- Under a mobile robot, copper strips take 25 A from a floor charger. This part brings the current up through a plastic plate to the cable side.
- Datum: the strip's upper face, on the axis of an M4 stud that rises from it.
- The plate lies on the strip, is 6 mm thick and has a 10 mm hole. It creeps under lasting pressure, so the stud's clamping force, about 3 kN, must not rest on it.
- Above the plate, from 6 to 9 mm, comes a steel floor with a 30 mm opening. It must not be touched.
- On top sits a ring terminal 9 mm across, or just the stud's nut.
- Dry, some floor dust.
- Four a robot, 160 a year.

The part is a conductor and a spacer in one, so it must be metal from strip to terminal. I turn it from C360 brass, which cuts quickly and conducts well enough: the shank's 61 mm² carries 25 A at 0.4 A/mm².

The shank is 9.9 mm in diameter, an easy fit in the plate, and 6.2 mm long, +0.1/0. A 6 mm shank, like the plate's thickness, would leave no margin: on a plate only 0.1 mm too thick the collar would land on the plastic, which would then take the clamping force, and the foot would hang 0.1 mm clear of the strip. I ask the plate's designer to hold it to 6.1 mm at most around the hole, which keeps the collar at least 0.1 mm off the plastic. Then the foot stands on the strip, and the stud clamps copper, brass and terminal together. On a 6 mm plate the strip and its bushes can move up and down by 0.2 to 0.3 mm, which the cable follows. With its 0.3 mm chamfer the foot has 52 mm², and 3 kN presses it with 58 MPa.

A 14 mm collar, 2.8 mm high, keeps the bush from dropping through and gives the 9 mm terminal a full seat. It ends at 9 mm, level with the floor's upper face, and leaves 8 mm of air all round in the opening. The bore is 4.5 for the M4 stud.

CAD program (CadQuery, mm):

```python
"""Contact bush. Stands on the strip, and carries the current up to the cable's terminal."""

import cadquery as cq

CHARGE_PLATE = (200, 130, 6)
CONTACT_D = 10
CONTACT_COLLAR = (14, 3)  # width, and height of its top over the plate
CONTACT_PLAY = 0.2  # the shank is longer than the plate is thick, so the collar stays off the plastic
PASS = {3: 3.4, 4: 4.5, 5: 5.5, 6: 6.6, 8: 9}

(collar, high), t, d = CONTACT_COLLAR, CHARGE_PLATE[2], CONTACT_D - 0.1

result = (
    cq.Workplane("XY")
    .circle(d / 2)
    .extrude(t + CONTACT_PLAY)
    .faces("<Z")
    .chamfer(0.3)
    .faces(">Z")
    .workplane()
    .circle(collar / 2)
    .extrude(high - CONTACT_PLAY)
    .faces(">Z")
    .workplane()
    .hole(PASS[4])
)
```
